One half of a hollow thigh for a walking toy's leg. It shows from outside and carries three pivots. Datum: seam plane z = 0, origin on the rod's pivot, x toward the knee link's pivot.

- Rod: at (0, 0), eye 3.5 mm, fills z = -2.1 to 2.1, comes in from the hip's side.
- Knee link: at (27.5, 0), eye 3.5 mm, fills z = -1 to 1, swings between -9 and 86 degrees from x, counted toward the hip's side.
- Hip: fixed 3 mm steel axle at (15.2, 15.2); the next piece on it begins at z = 4.5.
- The other half closes on z = 0. On both link pivots it has 3.5 mm sockets, 1 mm deep, from z = -2.3 and -1.2, and lets a 1.7 x 6 tapping screw through.
- A frame passes at z = 9.3.
- Swings about 50 degrees, once a turn, at 85 rpm.
- About 53 N from the rod if the leg is stopped.
- 400,000 a year.

Both links need support on either side, so the halves form forks: 4.6 mm wide for the rod and 2.4 mm for the knee link, each with 0.2 mm of play a side. This half carries the pins, 3.4 mm thick, which cross the fork and end in the other half's sockets. They are hollow, so the screws that close the thigh sit inside them and take no extra room.

With 53 N in mid-span, the rod's pin sees 53 × 4.6 / 4 / 3.8 = 16 MPa. That suits ABS, which also gives a good visible surface.

The shell is 1.3 mm thick, and 1.6 mm along the seam, with slots where the links swing through its wall. A flat web reaches out to the hip, where a tube 4.3 mm long runs on the axle, 0.2 mm short of its neighbour. The pivot bosses end at 8.8 mm and clear the frame by 0.5 mm.

Everything draws along z, without slides. A raised band at the seam hides small mismatches between the halves.

Without a recess, the pivot bosses would show sink marks: beyond pins' holes that end at z = 5.8, they would be 3 mm of solid ABS, over twice the shell's thickness. So each boss has a round recess from outside, 3.8 mm wide and down to z = 5, with a wall of 1.5 mm round it. The pin's hole ends at z = 3.7, which leaves a floor of 1.3 mm; the screws reach no further than z = 2.6. Round the hole the boss is still 2.8 mm thick, but a sink there falls inside the thigh or on the recess's floor, 3.8 mm down.

The part in FreeCAD (millimetres):

```python
"""Thigh outer A."""

import math
import FreeCAD as App
import Part
from FreeCAD import Vector

DRAFT = 1
LONG_DRAFT = 0.6  # tall bosses and deep cores
PLAY = 0.2  # between neighbours along a pin or axle
LEAD = 0.3  # lead-in chamfers
STRAIGHT = 2.9  # the length of a hole, from its mouth, that has no draft
SLOPE = math.tan(math.radians(LONG_DRAFT))
LEG_PILOT_D = 1.3
HIP_TO_TOP, HIP_TO_BROW, THIGH_L = 21.5, 19.5, 27.5  # the thigh's triangle
LINK_T = 2
EYE_R = 3.3
LAYER = LINK_T + PLAY
LEG_PIN_D, LEG_PLAY = 3.4, 0.1  # the play across a leg's pins and axle
PIN_SOCKET = 1  # from the inside of a fork
HUB_HALF = 2 * LAYER - PLAY / 2  # half the length of a thigh's hub
THIGH_HALF, THIGH_ROUND, THIGH_WALL, THIGH_DRAFT = 8.2, 4.8, 1.6, 2
THIGH_BAND, THIGH_STEP = 2.9, 0.3  # the raised band along the seam
THIGH_LOBES = [(1.8, -1.3, 8, 33), (26.8, -1.3, 9.3, -18)]
THIGH_BOSS_D, THIGH_BOSS_H = 6.8, 8.8
THIGH_RECESS_D, THIGH_RECESS_Z, THIGH_PILOT_Z = 3.8, 5, 3.7  # the recess that cores a pin's boss from outside, its floor, and the end of the pin's hole
THIGH_WEB_T = 1.6
THIGH_SLITS, THIGH_SLIT_W = [((15.2, -2.4), (17.5, -5)), ((18.2, -1.6), (20.7, -4))], 0.9
THIGH_CREASE_X, THIGH_CREASE_IN, THIGH_CREASE_W = (10, 30), 2.4, 0.7  # the crease along the outer shoulder
AXLE_D = 3
AXLE_BOSS_D = 6.4


def meet(p, r, q, s, side):
    """The point that lies r from p and s from q, to the left (1) or right (-1) of the line from p to q."""
    p, q = Vector(*p), Vector(*q)
    span, way = (q - p).Length, (q - p).normalize()
    along = (r * r - s * s + span * span) / (2 * span)
    return p + way * along + Vector(-way.y, way.x, 0) * (side * math.sqrt(r * r - along * along))


def lobed(lobes, inset=0.0):
    """A wire round lobes (x, y, radius, link), anticlockwise; link is the radius of the tangent arc to the next lobe: above 0 it bulges, below 0 it is hollow, 0 is straight."""
    runs = []
    for (x, y, r, link), (u, v, s, _) in zip(lobes, lobes[1:] + lobes[:1]):
        p, q = Vector(x, y, 0), Vector(u, v, 0)
        if link:
            sign = math.copysign(1, link)
            centre = meet((x, y), abs(link - r), (u, v), abs(link - s), sign)
            out, into = (p - centre).normalize() * sign, (q - centre).normalize() * sign
            start, end = p + out * (r - inset), q + into * (s - inset)
            edge = Part.Arc(start, centre + (out + into).normalize() * (link - inset), end).toShape()
        else:
            way, lean = (q - p).normalize(), (r - s) / (q - p).Length
            out = into = way * lean + Vector(way.y, -way.x, 0) * math.sqrt(1 - lean * lean)
            start, end = p + out * (r - inset), q + into * (s - inset)
            edge = Part.LineSegment(start, end).toShape()
        runs.append((edge, start, end, out, into, q, s - inset))
    edges = []
    for (edge, _, end, _, into, centre, r), (_, start, _, out, *_) in zip(runs, runs[1:] + runs[:1]):
        angle = math.atan2(into.y, into.x)
        turn = (math.atan2(out.y, out.x) - angle) % math.tau
        middle = centre + Vector(math.cos(angle + turn / 2), math.sin(angle + turn / 2), 0) * r
        edges += [edge, Part.Arc(end, middle, start).toShape()]
    return Part.Wire(edges)


def flat(*points):
    points = [Vector(*p) for p in points]
    return Part.makePolygon(points + points[:1])


def slab(wire, z0, z1):
    """The wire's face laid at z0 and drawn to z1."""
    return Part.Face(wire).extrude(Vector(0, 0, z1 - z0)).translated(Vector(0, 0, z0))


def turned(profile, at=(0, 0)):
    """The profile (radius, z) revolved about Z through at."""
    face = Part.Face(flat(*[(r, 0, z) for r, z in profile]))
    return face.revolve(Vector(0, 0, 0), Vector(0, 0, 1), 360).translated(Vector(at[0], at[1], 0))


def boss(d, root, end, at=(0, 0), draft=DRAFT):
    """A drafted round boss, or the core of a hole, d across at its free end."""
    return turned([(0, root), (d / 2 + abs(end - root) * math.tan(math.radians(draft)), root), (d / 2, end), (0, end)], at)


def pin(d, root, end, at=(0, 0)):
    """A straight pin with a lead-in at its end."""
    return turned([(0, root), (d / 2, root), (d / 2, end - math.copysign(LEAD, end - root)), (d / 2 - LEAD, end), (0, end)], at)


def bore(d, mouth, end, at=(0, 0)):
    """A hole with a lead-in at its mouth; it is straight for a few millimetres, and drafted from there to its end."""
    way, rest = math.copysign(1, end - mouth), abs(end - mouth) - STRAIGHT
    return turned([(0, mouth), (d / 2 + LEAD, mouth), (d / 2, mouth + way * LEAD),
                   (d / 2, mouth + way * STRAIGHT), (d / 2 - rest * SLOPE, end), (0, end)], at)


def bearing(d, mouth, end, at=(0, 0)):
    """A through hole that is d across at its end, and opens by the draft from there to a lead-in at its mouth."""
    way = math.copysign(1, end - mouth)
    r = lambda z: d / 2 + abs(z - end) * SLOPE
    return turned([(0, mouth), (r(mouth) + LEAD, mouth), (r(mouth + way * LEAD), mouth + way * LEAD), (d / 2, end), (0, end)], at)


hip = meet((0, 0), HIP_TO_TOP, (THIGH_L, 0), HIP_TO_BROW, 1)
THIGH_HIP = (hip.x, hip.y)
FORK = LINK_T / 2 + PLAY  # half the gap for a knee link
WIDE_FORK = LAYER + PLAY / 2  # and for an upper rod
THIGH_PIVOTS = [((0, 0), WIDE_FORK), ((THIGH_L, 0), FORK)]


def thigh_slab(inset, height):
    """The thigh's outline drawn up from the seam; it narrows by the draft on the way."""
    top = lobed(THIGH_LOBES, inset + height * math.tan(math.radians(THIGH_DRAFT)))
    return Part.makeLoft([lobed(THIGH_LOBES, inset), top.translated(Vector(0, 0, height))], True, True)


def thigh_body(inset):
    height = THIGH_HALF - inset
    shell = thigh_slab(inset, height)
    rim = [e for e in shell.Edges if e.CenterOfMass.z > height - 0.01]
    return shell.makeFillet(THIGH_ROUND - inset, rim)


def thigh_slots():
    """Where the upper rod and the knee link swing through the shell's wall."""
    return [slab(flat((-2.6, -1.5), (2.6, -1.5), (5.2, 10), (-9.2, 10)), -1, WIDE_FORK),
            slab(flat((THIGH_L - 2.6, -3.6), (THIGH_L + 11, -5), (THIGH_L + 11, 11), (THIGH_L - 2.6, 11)), -1, FORK)]


def pivot_half(half, at, gap, top):
    """One side of a forked pivot: a boss with the hollow pin and a recess from outside."""
    r, widest = THIGH_BOSS_D / 2, top - 2
    post = turned([(0, gap), (r, gap), (r + (widest - gap) * SLOPE, widest), (r, top), (0, top)], at)
    half = half.fuse([post, pin(LEG_PIN_D, gap, -gap - PIN_SOCKET, at)]).removeSplitter()
    return half.cut([bore(LEG_PILOT_D, -gap - PIN_SOCKET, THIGH_PILOT_Z, at),
                     boss(THIGH_RECESS_D, top + 1, THIGH_RECESS_Z, at, LONG_DRAFT)])


def thigh_marks():
    """The two slanted slits in a thigh's cheek, and the crease along its shoulder."""
    top = THIGH_HALF + 1
    slits = [slab(lobed([(*end, THIGH_SLIT_W / 2, 0) for end in ends]), THIGH_BAND, top) for ends in THIGH_SLITS]
    x0, x1 = THIGH_CREASE_X
    crease = slab(lobed(THIGH_LOBES, THIGH_CREASE_IN), THIGH_BAND, top)
    crease = crease.cut(slab(lobed(THIGH_LOBES, THIGH_CREASE_IN + THIGH_CREASE_W), THIGH_BAND - 1, top + 1))
    crease = crease.common(Part.makeBox(x1 - x0, 12, top - THIGH_BAND + 2, Vector(x0, -15, THIGH_BAND - 1)))
    core = thigh_body(THIGH_STEP + 0.3)
    return [mark.cut(core) for mark in (*slits, crease)]


def thigh_half():
    half = thigh_body(THIGH_STEP).fuse(thigh_slab(0, THIGH_BAND)).removeSplitter()
    half = half.cut(thigh_marks())
    web = slab(lobed([(9, 1, 2.5, 0), (20.5, 1, 2.5, 0), (*THIGH_HIP, EYE_R - 0.3, 0)]), 0, THIGH_WEB_T)  # web to the hip
    half = half.fuse([web, boss(AXLE_BOSS_D, 0, HUB_HALF, THIGH_HIP)]).removeSplitter()
    half = half.cut([thigh_body(THIGH_WALL), *thigh_slots(), bearing(AXLE_D + LEG_PLAY, HUB_HALF, 0, THIGH_HIP)])
    for at, gap in THIGH_PIVOTS:
        half = pivot_half(half, at, gap, THIGH_BOSS_H)
    return half.removeSplitter()


result = thigh_half()
Part.show(result)
```
